Inside a torch's collision sensor, a sliding piece passes a spring's force to a steel dome and works a switch. Datum: the dome's centre, x forward. Sizes in mm.

- Housing bore: 32, plain from x -28.6 to -20.5; from there to x -10.5 a slot for the switch pin, 4.2 wide, opens its top. The gas inside the bore must not leak past the piece.
- Dome: radius 10. Behind it, an O-ring of 15 x 2 seals on the dome.
- The dome's flange, 30.6 across with its rear face at x -3.1, tilts 10 degrees every way.
- Spring: 26 outside, 4 wire, its front end at x -16; 410 N at rest, 680 N fully pressed.
- Travel: 4 backwards, then a firm stop on a threaded ring that ends at x -33.8.
- Switch pin: M3 thread, shoulder of 4, standing upright at x -13.5 with its seat 15.5 above the axis.
- A 4 mm wire liner, in a 6 mm tube up to x -14, and the gas pass through the middle.
- Quantity: 400 a year.

The piece slides in aluminium and under a steel dome at once. Phosphor bronze runs on both with a little grease, and the shape is turned.

It is 24 mm long and 31.95 mm across. The skirt ends at x -29.8, which leaves exactly the 4 mm of travel. The front ends at x -5.8, so the flange at full tilt still clears it by about 0.2 mm.

The spring sits in a 26.6 mm bore. The seal groove is cut in the skirt, 2 mm wide, at x -24.5 to -22.5. Even fully back it stays on the plain bore.

The cup touches only the dome's crown, from the 9 mm duct out to a radius of 6.5 mm. Further out the steeper contact would wedge. The contact covers 69 mm² seen along the axis, so 680 N presses with 10 MPa. An 18.8 mm recess round it holds the dome's O-ring.

The solid web between spring and cup gives the switch pin's thread 6.5 mm of depth.

The model, in OpenSCAD:

```openscad
// Cupped guide. The model's origin is on the axis at the skirt's rear end, 29.8 behind the dome's centre; the constants that end in _X count from a point 97 behind that centre.

$fn = 96;
eps = 0.01;

LEAD = 0.5;  // lead-in chamfer
RUN = 0.05;
PITCH = 0.5;  // M3
GLAND_DEPTH = 1.2;
GLAND_W = 2;
ADAPTER_X = 46;
BODY_X = [53, 93];
SENSOR_BORE = 32;
ADAPTER_WEB = 3;
ADAPTER_THREAD_L = 7;
SPRING_BORE = 26.6;
SEAL_LEAD_L = 1.2;
ADAPTER_SEAL_X = BODY_X[0] + SEAL_LEAD_L;
ADAPTER_THREAD_X = ADAPTER_SEAL_X + GLAND_W;
ADAPTER_END = ADAPTER_THREAD_X + ADAPTER_THREAD_L;
DOME_X = 97;
DOME_R = 10;
RETREAT = 4;
GUIDE_X = ADAPTER_END + RETREAT;
GUIDE_END = 91.2;
GUIDE_SEAL_X = 72.5;
GUIDE_DUCT = 9;
DOME_SEAL = [15, 2];
DOME_SEAL_X = 89.4;
SPRING_FITTED_L = 32;
SPRING_X = ADAPTER_X + ADAPTER_WEB;
DOG_X = 83.5;
DOG_D = 4;
DOG_SEAT_Z = 15.5;

GUIDE_L = GUIDE_END - GUIDE_X;
GUIDE_SEAT = SPRING_X + SPRING_FITTED_L - GUIDE_X;
DOG_THREAD_L = 5.5;

d = SENSOR_BORE - RUN;
seal = DOME_SEAL_X - GUIDE_X;
seal_d = DOME_SEAL[0] + 2 * DOME_SEAL[1] - 0.2;

// The corners of an O-ring groove in a diameter, as [radius, station].
function gland(station, d) =
    let (root = d / 2 - GLAND_DEPTH)
    [[d / 2, station], [root, station], [root, station + GLAND_W], [d / 2, station + GLAND_W]];

// A tapped hole that goes down from the origin, with the drill 1.5 pitches ahead of the tap.
module tapped_hole(d, pitch, depth) {
    translate([0, 0, -depth])
        cylinder(d = d, h = depth + eps);
    translate([0, 0, -depth - 1.5 * pitch])
        cylinder(d = d - pitch, h = depth + 1.5 * pitch);
}

// the greased cup bears on the crown of the dome, inside the seal, where it doesn't wedge
module guide_section() {
    difference() {
        polygon(concat(
            [
                [SPRING_BORE / 2, LEAD],
                [SPRING_BORE / 2 + LEAD, 0],
                [d / 2 - LEAD, 0],
                [d / 2, LEAD]
            ],
            gland(GUIDE_SEAL_X - GUIDE_X, d),
            [
                [d / 2, GUIDE_L - LEAD],
                [d / 2 - LEAD, GUIDE_L],
                [seal_d / 2, GUIDE_L],
                [seal_d / 2, seal],
                [GUIDE_DUCT / 2, seal],
                [GUIDE_DUCT / 2, GUIDE_SEAT],
                [SPRING_BORE / 2, GUIDE_SEAT]
            ]
        ));
        translate([0, DOME_X - GUIDE_X])
            circle(DOME_R);
    }
}

difference() {
    rotate([0, 90, 0])
        rotate_extrude()
            guide_section();

    translate([DOG_X - GUIDE_X, 0, DOG_SEAT_Z]) {
        // seat
        cylinder(d = DOG_D + 1, h = SENSOR_BORE / 2 - DOG_SEAT_Z);
        // dog
        tapped_hole(3, PITCH, DOG_THREAD_L + 1);
    }
}
```
